For marking a drive tray, a white field is needed on its black plastic lever. The lever has a flat recess 17 mm wide, 21 mm high and 0.4 mm deep, with 0.4 mm corners. The field belongs in the upper half, at least 14 x 8 mm, and the lower half stays free for a customer's sticker of the same size. Hands brush over it whenever the tray is pulled. The yearly number is 200,000, applied by hand.

Self-adhesive polyester, 0.15 mm thick, resists rubbing better than paper and is cut from the roll on a steel-rule die. In a 0.4 mm recess its face lies 0.25 mm below the lever's, so fingers pass over its edges.

It measures 16.2 x 10 mm. That leaves 0.4 mm on each side for placing it by hand, and more than 10 mm of recess below for the sticker. The two upper corners are rounded to 1 mm, which keeps them clear of the recess's corners and makes them less likely to lift. The lower edge is straight and its corners square, next to the sticker.

CAD program (FreeCAD, mm):

```python
"""Label."""

import FreeCAD as App
import Part
from FreeCAD import Vector

LABEL_W = 16.2
LABEL_H = 10
LABEL_T = 0.15

label = Part.makeBox(LABEL_W, LABEL_H, LABEL_T, Vector(-LABEL_W / 2, -LABEL_H / 2, 0))

# Round the two upright corners on the +Y side
corners = [
    e for e in label.Edges
    if e.BoundBox.XLength < 0.01 and e.BoundBox.YMin > LABEL_H / 2 - 0.01
]
label = label.makeFillet(1, corners)

result = label
Part.show(result)
```
